Background: a padlock hasp has a wire staple on the door, and this part holds it there. The datum is the point on the door's face midway between the staple's legs. The hinge lies to the minus side.

Requirements:
- Hold two legs of 6 mm wire at -12 and +12 mm. Their pitch varies by 0.5 mm either way.
- Leave room behind for the legs' rivet heads, 8.5 mm across and 2.5 mm high, clear of the door.
- Carry the closed strap level, 5.7 mm above the door. It is 39 mm wide, with a slot of 33.5 × 8 mm centred on the staple.
- Take 4 mm wood screws or M4 bolts, with pan heads up to 8 mm across and 3.5 mm high, all under the strap.
- Stay within -19 mm on the hinge side and +28 mm on the other.
- Bear 500 N straight out, shared by the legs, without lasting bend.
- Serve outdoors.
- 200,000 a year.

The strap has to ride above the screw heads, and the rivet heads need a hollow. A hat section gives both: a rib 5.7 mm high between two flat feet. It is 1.5 mm stainless 304 from a progressive die, electrocoated black. Four bends of 60 degrees form it without stretching the walls.

The rib's flat top is 9.4 mm wide, so it reaches 0.7 mm under a centred strap on both sides of the 8 mm slot. The rivet heads end 1.7 mm above the door. A 6.2 mm round hole locates one leg, and a 7.2 × 6.2 mm slot takes up the varying pitch of the other.

Four 4.5 mm holes, 26 × 30 mm apart, leave room for 8 mm heads on the feet. The plate runs from -18.5 to +24.5 mm. With the screws tight, the worst section is beside the round hole: 250 × 30 / 8 over 12.3 mm of strip gives 203 MPa, against a yield of about 230. Feet that tilt under their screws would raise it, so a pull test has to settle it.

The model, in CadQuery:

```python
"""Staple plate. Origin: the middle of the mounting face."""

from math import cos, radians, sin
import cadquery as cq

T = 1.5
WIDTH = 39
BORE_R = 2.1
KNUCKLE_R = BORE_R + T  # also the pin's height above the mounting face
STAPLE_X = 47  # pin to the middle of slot and staple
PLATE_L, PLATE_CORNER = 43, 2.5  # ends 3.5 mm short of the folded leaf, for the door's gap
PLATE_X = 50  # pin to the middle of the plate
RIB_TOP = KNUCKLE_R + BORE_R  # above the mounting face
RIB_W, RIB_ANGLE, RIB_R = 9.4, 60, 1.5  # flat top, slope of the walls, inside radius
WALL_L = (RIB_TOP - T - (2 * RIB_R + T) * (1 - cos(radians(RIB_ANGLE)))) / sin(radians(RIB_ANGLE))
PLATE_SCREW_D, PLATE_HOLE_PITCH = 4.5, (26, 30)  # for 4 mm wood screws and M4 bolts
LEG_HOLE_D = 6.2  # the round hole, nearer the hinge, locates the staple
LEG_SLOT_L = LEG_HOLE_D + 1  # the far leg's slot takes up the bent wire's scatter of pitch
LEG_PITCH = 24

# End view: top of the rib, wall and foot
s, c = sin(radians(RIB_ANGLE)), cos(radians(RIB_ANGLE))
outer_r = RIB_R + T
top_y, top_z = RIB_W / 2, RIB_TOP - outer_r  # centre of the upper bend
foot_y, foot_z = RIB_W / 2 + (2 * RIB_R + T) * s + WALL_L * c, outer_r  # centre of the lower bend

plate = (
    cq.Workplane("YZ")
    .moveTo(0, RIB_TOP)
    .lineTo(top_y, RIB_TOP)
    .tangentArcPoint((top_y + outer_r * s, top_z + outer_r * c), relative=False)
    .lineTo(foot_y - RIB_R * s, foot_z - RIB_R * c)
    .tangentArcPoint((foot_y, T), relative=False)
    .lineTo(WIDTH / 2, T)
    .lineTo(WIDTH / 2, 0)
    .lineTo(foot_y, 0)
    .tangentArcPoint((foot_y - outer_r * s, foot_z - outer_r * c), relative=False)
    .lineTo(top_y + RIB_R * s, top_z + RIB_R * c)
    .tangentArcPoint((top_y, RIB_TOP - T), relative=False)
    .lineTo(0, RIB_TOP - T)
    .close()
    .extrude(PLATE_L / 2, both=True)
    .mirror("XZ", union=True)
    .edges("|Z")
    .fillet(PLATE_CORNER)
)

screw_holes = (
    cq.Workplane("XY")
    .rarray(*PLATE_HOLE_PITCH, 2, 2)
    .circle(PLATE_SCREW_D / 2)
    .extrude(RIB_TOP)
)

# A hole and a slot for the staple's legs
leg_hole = (
    cq.Workplane("XY")
    .center(STAPLE_X - PLATE_X - LEG_PITCH / 2, 0)
    .circle(LEG_HOLE_D / 2)
    .extrude(RIB_TOP)
)
leg_slot = (
    cq.Workplane("XY")
    .center(STAPLE_X - PLATE_X + LEG_PITCH / 2, 0)
    .slot2D(LEG_SLOT_L, LEG_HOLE_D)
    .extrude(RIB_TOP)
)

result = plate.cut(screw_holes).cut(leg_hole).cut(leg_slot)
```
